The output shaft of a servo motor carries its rotor, two bearings and an encoder. All positions are along the axis, rearward from the motor's mounting face.

- Output: 11 k6, from -23 to 0, plain, with a DIN 332-D M4 centre hole.
- Front bearing, 17 bore, 12 to 24, fixed both ways, with a DIN 471 circlip in front.
- Rotor core: 16 H6 bore, 46 to 88, on a 3 x 3 x 36 key; a 3 mm ring is pressed on at each end.
- Rear bearing, 12 bore, 122 to 130; its inner ring seats at 122.
- Encoder: 1:3 taper, 7.5 across at 137, drawn in by an M3 screw.
- Loads: 660 N across the middle of the output end, 132 N along the shaft, 3.5 N m; up to 6000 rpm.
- Everything but the front bearing and its circlip goes on from the rear.
- Yearly need: 6,000.

At the root of the output end the pull bends the shaft with 660 × 11.5 = 7.6 N m. On an 11 mm section that is 58 MPa, so plain C45 is enough, with room for the sharp corner.

From a 21.5 collar at 24 to 27 the diameters fall rearward: 18, 16.02, 15 and 12. Each piece therefore slides freely until it reaches the diameter it is pressed on; rings and core share one. The step from 18 to 16.02, at 43, stops the front ring and with it the rotor core. The front bearing comes over a 16 nose and is held between collar and circlip.

The key seat is 1.8 deep. The core also grips by its press fit.

Both ends are turned, the key seat is milled, and then all four ground seats (output, two bearings, core) are finished in one holding. That keeps them within 0.02 of one axis, which smooth running at 6000 rpm needs.

CAD program (FreeCAD, mm):

```python
"""Shaft."""

import math
import FreeCAD as App
import Part
from FreeCAD import Vector

SHAFT_END_D, SHAFT_END_L = 11, 23
CENTRE_D, CENTRE_BORE, CENTRE_BORE_L, CENTRE_THREAD, CENTRE_DRILL = 6.7, 4.3, 3.2, 10, 14  # DIN 332-D M4, to draw on and hold a hub
LEAD = 0.5  # lead-in chamfer of both shaft ends and of the 16 nose
PITCH = {3: 0.5, 4: 0.7}
M3_THREAD, M3_DRILL = 7.5, 9
FRONT_BEARING, FRONT_BEARING_Y = (17, 40, 12, 24.4), 12
REAR_BEARING, REAR_BEARING_Y = (12, 28, 8, 17.1), 122
SHAFT_CLIP_GROOVE = 16.2
SHAFT_CLIP_SLOT = 1.1
SHEET = 0.5
SHEETS = 84
STACK, STACK_Y = SHEET * SHEETS, 46
STACK_END = STACK_Y + STACK
CORE_BORE = 16
CORE_KEY = 3
CORE_KEY_L = 36
KEYSEAT = 1.8
BALANCE_T = 3
CORE_SEAT_D = CORE_BORE + 0.02
NOSE_D, NOSE_L = 16, 8.5
COLLAR_D, COLLAR_L, WAIST_D, TAIL_D, SHAFT_TAIL = 21.5, 3, 18, 15, 137
TAPER_D = 7.5
TAPER = 1 / 3
TAPER_DRILL, TAPER_ROOM = 5.4, 7.5


def tan(degrees):
    return math.tan(math.radians(degrees))


def about_shaft(profile):
    """A solid of revolution about y, from points (diameter, y)."""
    points = [Vector(d / 2, y, 0) for d, y in profile]
    face = Part.Face(Part.makePolygon(points + points[:1]))
    return face.revolve(Vector(0, 0, 0), Vector(0, -1, 0), 360)


def blind_hole(diameter, depth, tap_depth=0):
    """A drilled hole from z = 0 downward, with the drill's point; a thread is drawn at its major diameter."""
    drill = diameter - PITCH[diameter] if tap_depth else diameter
    thread = [(diameter / 2, 0), (diameter / 2, -tap_depth), (drill / 2, -tap_depth)] if tap_depth else [(drill / 2, 0)]
    profile = [(0, 0), *thread, (drill / 2, -depth), (0, -depth - drill / 2 * tan(20))]
    points = [Vector(x, 0, z) for x, z in profile]
    face = Part.Face(Part.makePolygon(points + points[:1]))
    return face.revolve(Vector(0, 0, 0), Vector(0, 0, 1), 360)


def on_face(y, facing):
    """The place at the centre of an end face at y; facing is -1 on a front face and 1 on a rear one."""
    return App.Placement(Vector(0, y, 0), App.Rotation(Vector(1, 0, 0), -90 * facing))


JOURNAL_END = FRONT_BEARING_Y + FRONT_BEARING[2]
CLIP_GROOVE = [(FRONT_BEARING[0], FRONT_BEARING_Y - SHAFT_CLIP_SLOT), (SHAFT_CLIP_GROOVE, FRONT_BEARING_Y - SHAFT_CLIP_SLOT),
               (SHAFT_CLIP_GROOVE, FRONT_BEARING_Y), (FRONT_BEARING[0], FRONT_BEARING_Y)]
SHAFT_FRONT = [(SHAFT_END_D - 2 * LEAD, -SHAFT_END_L), (SHAFT_END_D, LEAD - SHAFT_END_L), (SHAFT_END_D, 0), (NOSE_D - 2 * LEAD, 0), (NOSE_D, LEAD),
               (NOSE_D, NOSE_L - 1), (FRONT_BEARING[0], NOSE_L), *CLIP_GROOVE, (FRONT_BEARING[0], JOURNAL_END), (COLLAR_D, JOURNAL_END)]
SHAFT_REAR = [(COLLAR_D, JOURNAL_END + COLLAR_L), (WAIST_D, JOURNAL_END + COLLAR_L + 2), (WAIST_D, STACK_Y - BALANCE_T), (CORE_SEAT_D, STACK_Y - BALANCE_T),
              (CORE_SEAT_D, STACK_END + BALANCE_T + 1), (TAIL_D, STACK_END + BALANCE_T + 3), (TAIL_D, REAR_BEARING_Y), (REAR_BEARING[0], REAR_BEARING_Y),
              (REAR_BEARING[0], SHAFT_TAIL - LEAD), (REAR_BEARING[0] - 2 * LEAD, SHAFT_TAIL)]
TAPER_END = SHAFT_TAIL - (TAPER_D - TAPER_DRILL) / TAPER
KEY_Y, KEY_Z = STACK_Y + STACK / 2, CORE_BORE / 2 - KEYSEAT

shaft = about_shaft([(0, CENTRE_D / 2 / tan(30) - SHAFT_END_L), (CENTRE_D, -SHAFT_END_L), *SHAFT_FRONT, *SHAFT_REAR,
                     (TAPER_D, SHAFT_TAIL), (TAPER_DRILL, TAPER_END), (0, TAPER_END)])

r = CORE_KEY / 2
y0, y1 = KEY_Y - CORE_KEY_L / 2 + r, KEY_Y + CORE_KEY_L / 2 - r
a, b = Vector(r, y0, KEY_Z), Vector(r, y1, KEY_Z)
c, d = Vector(-r, y1, KEY_Z), Vector(-r, y0, KEY_Z)
keyseat = Part.Wire([
    Part.LineSegment(a, b).toShape(),
    Part.Arc(b, Vector(0, y1 + r, KEY_Z), c).toShape(),
    Part.LineSegment(c, d).toShape(),
    Part.Arc(d, Vector(0, y0 - r, KEY_Z), a).toShape(),
])
shaft = shaft.cut(Part.Face(keyseat).extrude(Vector(0, 0, CORE_KEY)))

front = on_face(-SHAFT_END_L, -1).toMatrix()
shaft = shaft.cut(blind_hole(CENTRE_BORE, CENTRE_BORE_L).transformed(front))
shaft = shaft.cut(blind_hole(4, CENTRE_DRILL, CENTRE_THREAD).transformed(front))

rear = on_face(SHAFT_TAIL, 1).toMatrix()
shaft = shaft.cut(blind_hole(TAPER_DRILL, TAPER_ROOM).transformed(rear))
shaft = shaft.cut(blind_hole(3, TAPER_ROOM + M3_DRILL, TAPER_ROOM + M3_THREAD).transformed(rear))

result = shaft.removeSplitter()
Part.show(result)
```
